A footboard has a 9 mm face board over a timber frame 44 mm deep. The frame's opening is 1,254 mm wide, too much for the thin board when someone leans a knee on it. I need an upright stiffener, used twice.

Take the middle of the opening as the datum. The bottom and top members are 336 mm apart, face to face. The stiffeners stand at x = ±205. The face board is glued to them and held by 4 mm screws, 120 mm above and below each stiffener's middle, which reach 26 mm in. Breather holes of 10 mm at x = 0 and ±410 must stay open. The back must not stand out behind the frame, where a cloth is stretched.

Indoor use, 6,000 a year.

Two uprights break the 1,254 mm opening into three bays. At 32 mm wide they leave 378 mm clear in the middle and 406 mm on each side, and stay well away from the breather holes.

Planed pine is enough, with its grain upright. It is sawn to 336 mm to fit between the frame's members and is 44 mm deep, so its back lies level with theirs. That depth gives it far more stiffness than the 9 mm board it supports.

The 32 mm width puts each 4 mm screw 16 mm from the edges, four diameters, which guards against splitting. The two pilots are 2.8 mm wide and 28 mm deep, 2 mm deeper than the screws reach. The long edges are rounded to 3 mm.

The model, in OpenSCAD:

```openscad
// Footboard rib, modelled lying down: x runs up the rib from its middle, y across the footboard, and z from the rib's back to the face board.

$fn = 96;

FOOTBOARD_H = 420;
SKIN = 1;
FOAM = 6;
ARRIS = 3;
PADDING = SKIN + FOAM;
FRAME_D = 44;
BATTEN_W = 32;
SILL_W = 44;
FOOT_STILE_L = FOOTBOARD_H - PADDING - SILL_W - SKIN;
FOOT_RIB_L = FOOT_STILE_L - BATTEN_W;
UPRIGHT_PATTERN = [2, 240]; // count and pitch of a member's screws
PILOT = 2.8;
DEEP_PILOT_DEPTH = 28;

length = FOOT_RIB_L;
width = BATTEN_W;
count = UPRIGHT_PATTERN[0];
pitch = UPRIGHT_PATTERN[1];

eps = 0.01;

// Planed wood with eased edges, along x, lying on z = 0.
module timber(length, width, depth, radius = ARRIS) {
    rotate([90, 0, 90])
        linear_extrude(height = length, center = true)
            offset(r = radius)
                offset(delta = -radius)
                    translate([-width / 2, 0])
                        square([width, depth]);
}

module batten() {
    difference() {
        timber(length, width, FRAME_D);
        for (i = [0 : count - 1])
            translate([(i - (count - 1) / 2) * pitch, 0, FRAME_D - DEEP_PILOT_DEPTH])
                cylinder(d = PILOT, h = DEEP_PILOT_DEPTH + eps);
    }
}

batten();
```
